One part closes a speaker's back chamber, carries the battery on its front, and stops three keys above. Datum: middle of its sealing face, x across, z up, f forward, in mm.

- Chamber: 39.4 x 20.3 inside, radius 8, wall 1.2, edge at f -0.7. The gasket there is 1 thick when free.
- Magnet: 15 x 11; the thin pad on its back ends at f -0.7. Hold it down. Both foam seals push with 10 N together.
- Bosses for 1.4 x 4 screws: (±17.1, 0), faces at f -2; heads 2.7.
- Battery: 40 x 25 x 6, centre at z -3, on a strip 0.6 thick. It can swell forward.
- Screw heads of another board reach f -0.05 below z -12.
- Four pillars, 5.3 across, run along f past the corners, at (±17.5, 13.6) and (±17.5, -19.6).
- Key heels: x 0 and ±9.3, underside at z 14.9, f 6.7 to 7.8. Stop them after 0.6, with about 10 N.
- 10,000 a year.

The three jobs share one ABS moulding that draws along f without slides. That saves a battery tray and a separate key stop.

The plate is 42.7 x 28.2 x 1.5 mm. With all 10 N in the middle between the screws it sees (10 x 34.2 / 4) / (22.7 x 1.5² / 6) = 10 MPa, counting only the 22.7 mm that has the full thickness. Two cups, 2 mm deep, land on the bosses, so the gasket is always squeezed to 0.7 mm however hard the screws are driven. The cups also sink the heads below the battery. The plate's 7 mm corners pass the upper pillars by √(3.15² + 9.25²) - 7 - 2.65 = 0.12 mm, little more than the 0.1 mm that the screw holes let it shift.

Behind, two lips set the cover's height in the chamber and two ribs, 0.7 mm high, press the magnet. Below the chamber the plate is 0.3 mm thinner, clear of the other board's screws, and shields the battery from them.

In front, walls 4 mm high locate the battery with 0.15 mm of play and leave its face free to swell. Three ribs run on from the upper wall to f 7.5, and their tips lie 0.6 under the heels.

CAD program (build123d, mm):

```python
"""Chamber cover. Lid of the speaker's chamber; its front is the cell's tray. The origin is the middle of its sealing face; y is up and z forward, the brief's z and f.
Names in _Y and _Z are depths and heights in the whole product, where this origin lies at depth 18 and height 3"""

import math
from build123d import *

WIDTH = 50
SHELL_DEPTH = 27
WALL = 2
RIB_DRAFT = 1
FLOOR_Y = SHELL_DEPTH - WALL
LEAD_IN = 0.3
CLEAR_D = 1.6
WELL_D = 3.2
BOARD_T = 1
BOARD_Y = 5.9
BOARD_BACK = BOARD_Y + BOARD_T
KEY_PITCH = 9.3
KEYS_X = (-KEY_PITCH, 0, KEY_PITCH)
ARM_ROOT_Y = 17.4
ARM_GAP = 0.75
ARM_W = 1.05
HEEL_Z = 17.9
STOP_Y = 10.5
SWITCH = (4.7, 3.5, 1.65)
SWITCH_GAP = 0.1
SWITCH_TRAVEL = 0.3
BUFFER_GIVE = 0.5
HINGE_Y = ARM_ROOT_Y - ARM_GAP - ARM_W / 2
KEY_LEVER = HINGE_Y - BOARD_BACK - SWITCH[2] / 2
KEY_SWING = round(math.degrees((SWITCH_GAP + SWITCH_TRAVEL + BUFFER_GIVE) / KEY_LEVER), 1)
STOP_TOP = round(HEEL_Z - math.tan(math.radians(KEY_SWING)) * (HINGE_Y - STOP_Y), 2)
SPEAKER_Z = 3
FRAME_T = 2.6
MAGNET = (15, 11, 2.4)
MESH_T, GASKET_T, GASKET_SQUEEZE, SEAL_T, SEAL_SQUEEZE = 0.1, 1.5, 0.5, 1, 0.3
SPEAKER_Y = FLOOR_Y - MESH_T - GASKET_T + GASKET_SQUEEZE
MAGNET_PAD_T = 0.2
CHAMBER_Y = SPEAKER_Y - FRAME_T - MAGNET[2] - MAGNET_PAD_T
CHAMBER, CHAMBER_WALL, SEAT_PLAY = (39.4, 20.3, 8), 1.2, 0.15
COVER_Y, COVER_T, COVER_CORNER, APRON_RELIEF = CHAMBER_Y - SEAL_T + SEAL_SQUEEZE, 1.5, 7, 0.3
COVER_RIB, COVER_RIB_PITCH, COVER_LIP, COVER_LIP_H = (26, 1), 6, (22, 1.2), 2
COVER_SCREW_X, CUP_D, CUP_H, CUP_FLOOR = 17.1, 5.1, 2, 1
TRAY_WALL, TRAY_H, TRAY_SIDE_L, TRAY_END_L, RAIL_PITCH = 1.2, 4, 26, 9, 20
CELL = (36, 25, 6)
PROTECTOR = (4, 22, 4)
CELL_PAD_T = 0.6
HANGING = (Align.CENTER, Align.MAX)


def edges_at(shape, axis, value):
    """The edges that lie wholly at that coordinate."""
    k = "XYZ".index(axis)
    return ShapeList(e for e in shape.edges() if all(abs(tuple(e @ t)[k] - value) < 1e-4 for t in (0, 0.5, 1)))


length, width = CELL[0] + PROTECTOR[0] + 2 * SEAT_PLAY, CELL[1] + 2 * SEAT_PLAY
rim, apron = CHAMBER[1] / 2 + CHAMBER_WALL, SPEAKER_Z + width / 2 + TRAY_WALL
front, screws = Plane.XY.offset(COVER_T), GridLocations(2 * COVER_SCREW_X, 0, 2, 1)
with BuildPart() as cover:
    with BuildSketch():
        with Locations((0, rim)):
            RectangleRounded(length + 2 * TRAY_WALL, rim + apron, COVER_CORNER, align=HANGING)
    extrude(amount=COVER_T)

    # The apron stands between the cell and the port board's screws
    with Locations((0, -rim, 0)):
        Box(WIDTH, apron, 2 * APRON_RELIEF, align=(*HANGING, Align.CENTER), mode=Mode.SUBTRACT)

    # Four walls locate the cell, and two rails carry it beside its pad
    with BuildSketch(front):
        with Locations((0, -SPEAKER_Z)), GridLocations(0, width + TRAY_WALL, 1, 2):
            Rectangle(TRAY_SIDE_L, TRAY_WALL)
        with GridLocations(length + TRAY_WALL, 0, 2, 1):
            Rectangle(TRAY_WALL, TRAY_END_L, align=HANGING)
    extrude(amount=TRAY_H, taper=RIB_DRAFT)
    chamfer(edges_at(cover, "Z", COVER_T + TRAY_H), LEAD_IN)
    with BuildSketch(front):
        with Locations((0, -SPEAKER_Z)), GridLocations(0, RAIL_PITCH, 1, 2):
            Rectangle(*COVER_RIB)
    extrude(amount=CELL_PAD_T, taper=RIB_DRAFT)

    # Three ribs on the upper wall reach under the keys and stop their heels
    reach, base = COVER_Y - COVER_T - STOP_Y, (width + TRAY_WALL) / 2
    with BuildSketch(front):
        with Locations(*[(x, base - SPEAKER_Z) for x in KEYS_X]):
            Rectangle(TRAY_WALL, STOP_TOP - base + reach * math.tan(math.radians(RIB_DRAFT)), align=(Align.CENTER, Align.MIN))
    extrude(amount=reach, taper=RIB_DRAFT)

    # Two ribs bear on the magnet, and two lips pilot in the chamber
    with BuildSketch():
        with GridLocations(0, COVER_RIB_PITCH, 1, 2):
            Rectangle(*COVER_RIB)
    extrude(amount=COVER_Y - CHAMBER_Y, taper=RIB_DRAFT)
    with BuildSketch():
        with GridLocations(0, CHAMBER[1] - COVER_LIP[1], 1, 2):
            Rectangle(*COVER_LIP)
    extrude(amount=-COVER_LIP_H, taper=2 * RIB_DRAFT)

    # Two cups sink the screws, and stop on their bosses when the gaskets are squeezed
    with BuildSketch():
        with screws:
            Circle(CUP_D / 2)
    extrude(amount=-CUP_H, taper=2 * RIB_DRAFT)
    with BuildSketch(Plane.XY.offset(CUP_FLOOR - CUP_H)):
        with screws:
            Circle(WELL_D / 2)
    extrude(amount=COVER_T + CUP_H, taper=-RIB_DRAFT, mode=Mode.SUBTRACT)
    with screws:
        Hole(CLEAR_D / 2)

result = cover.part
```
